This is the base plate of a small propeller-driven toy car that a child pushes together by hand. Everything else stands on it or hangs from it. Datum: middle of the front edge, x across, y rearward.

- Upright ring: two tabs 10 mm across x 2.5 mm, at (±18.5, 11.75).
- Two upright clips, 2.5 mm thick, at x ±18.3, from y 0 to 10.5. Each has a 2.42 mm high slot from y 5.2 rearward.
- Gusset tab, 2.5 x 9 mm lengthwise, at (0, 19.25).
- Two motor plates: tabs 10 mm across x 2.5 mm, at (0, 27.25) and (0, 39.25).
- Four axle holders, 2.5 mm thick, with slots 8.92 x 2.42 mm. Inner faces at x ±27.5 (y 16.5) and ±23.5 (y 108.5).
- Battery holder, 58 x 31.4 mm, taped on at (0, 83).
- Wheel hubs begin at x ±34. Length up to 140 mm.
- Load: 50 N midway between the axles. Dry rooms.
- Plywood is sorted by thickness, and each grade's slots are cut to suit it. Within a grade, here 2.5 mm, the deck and its neighbours vary by ±0.05 mm. 20,000 a year.

The deck is one flat piece of 2.5 mm plywood, cut by laser, because all its joints are slots, notches and edge tabs in one plane. The thickness also fits the axle holders' slots.

With 50 N at mid-span, the moment is 50 × 92 / 4 = 1,150 N·mm. The deck is about 41 mm wide there, which gives 27 MPa, under half of what basswood bears along its grain, about 60 MPa. So the grain of the two outer plies must run from front to rear. Were it laid across, those plies would split and leave the core alone to bear about 240 MPa, and the deck would break.

Slots are 0.08 mm smaller than the tabs in both directions, so parts hold without glue and still grip at the thin end of the tolerance. The clips' notches are 5.2 mm deep, where the clips' own slots begin, and have flared mouths. Four side tabs, 9 mm wide and 2.5 mm long, end flush with the holders' outer faces.

The front is 55 mm wide and the rear 47 mm, as the holders ask. Between them the deck narrows to a waist of about 39 mm, still wider than the battery holder. Outer corners are rounded for the hand, and the round tail ends at y 126.

The model, in CadQuery:

```python
"""Deck."""

import cadquery as cq

PLY = 2.5  # three-ply basswood, as sold for models
GRIP = 0.08  # every slot is drawn this much smaller than the tab that it holds
SLOT = PLY - GRIP
LEAD_IN = 0.4  # on the corners of tabs and the mouths of notches
TAB = 10  # tabs of the ring and the motor plates
SHORT_TAB = 9  # tabs for the axle holders and on the gusset
FRONT_AXLE_Y = 16.5
WHEELBASE = 92
REAR_AXLE_Y = FRONT_AXLE_Y + WHEELBASE
DECK_L = 126
DECK_FRONT_W = 55
DECK_REAR_W = 47
DECK_CORNER_R = 6
DECK_FRONT_END = 32  # the full width ends here
DECK_SHOULDER = (21.5, 48)  # half width and y
DECK_WAIST = (19.3, 85)
DECK_HIP_Y = 97
DECK_TAIL_Y = 116  # the round tail starts here
DECK_BLEND_R = 10
RING_FRONT = 10.5
RING_Y = RING_FRONT + PLY / 2
RING_TAB_X = 18.5
CLIP_X = 18.3
CLIP_NOTCH = 5.2  # depth of its notch in the deck
GUSSET_L = 12.5
PLATE_FRONT = 26
PLATE_PITCH = 12
PYLON_Y = PLATE_FRONT + (PLY + PLATE_PITCH) / 2


def tab(width, length):
    """A tab that stands on the x axis and points to +y, with a lead-in on both corners."""
    return (
        cq.Workplane("XY")
        .box(width, length, PLY, centered=(True, False, True))
        .edges("|Z and >Y")
        .chamfer(LEAD_IN)
    )


def notch(depth):
    """The cut for a halving joint: its floor lies on the x axis and its flared mouth opens to +y."""
    half = SLOT / 2
    side = [(half, 0), (half, depth - LEAD_IN), (half + LEAD_IN, depth), (half + LEAD_IN, depth + PLY)]
    return (
        cq.Workplane("XY")
        .polyline(side + [(-x, y) for x, y in reversed(side)])
        .close()
        .extrude(PLY, both=True)
    )


front, rear = DECK_FRONT_W / 2, DECK_REAR_W / 2
side = [(front, 0), (front, DECK_FRONT_END), DECK_SHOULDER, DECK_WAIST, (rear, DECK_HIP_Y), (rear, DECK_TAIL_Y)]
deck = (
    cq.Workplane("XY")
    .polyline(side)
    .threePointArc((0, DECK_L), (-rear, DECK_TAIL_Y))
    .polyline([(-x, y) for x, y in reversed(side[:-1])], includeCurrent=True)
    .close()
    .extrude(PLY / 2, both=True)
)
deck = deck.edges("|Z").filter(lambda e: 1 < e.Center().y < DECK_TAIL_Y - 1).fillet(DECK_BLEND_R)
deck = (
    deck.edges("|Z")
    .filter(lambda e: e.Center().y < 1 or e.Center().y > DECK_HIP_Y + DECK_BLEND_R)
    .fillet(DECK_CORNER_R)
)

for way in (-1, 1):  # tabs for the axle holders
    holder_tab = tab(SHORT_TAB, PLY).rotate((0, 0, 0), (0, 0, 1), -90 * way)
    deck = deck.union(holder_tab.translate((way * front, FRONT_AXLE_Y, 0)))
    deck = deck.union(holder_tab.translate((way * rear, REAR_AXLE_Y, 0)))

clip_notch = notch(CLIP_NOTCH).rotate((0, 0, 0), (0, 0, 1), 180)
for x in (-CLIP_X, CLIP_X):
    deck = deck.cut(clip_notch.translate((x, CLIP_NOTCH, 0)))

deck = (
    deck.faces(">Z")
    .workplane(origin=(0, 0, 0))
    .pushPoints([(-RING_TAB_X, RING_Y), (RING_TAB_X, RING_Y), (0, PYLON_Y - PLATE_PITCH / 2), (0, PYLON_Y + PLATE_PITCH / 2)])
    .rect(TAB - GRIP, SLOT)
    .pushPoints([(0, RING_FRONT + PLY + GUSSET_L / 2)])
    .rect(SLOT, SHORT_TAB - GRIP)
    .cutThruAll()
)

result = deck
```
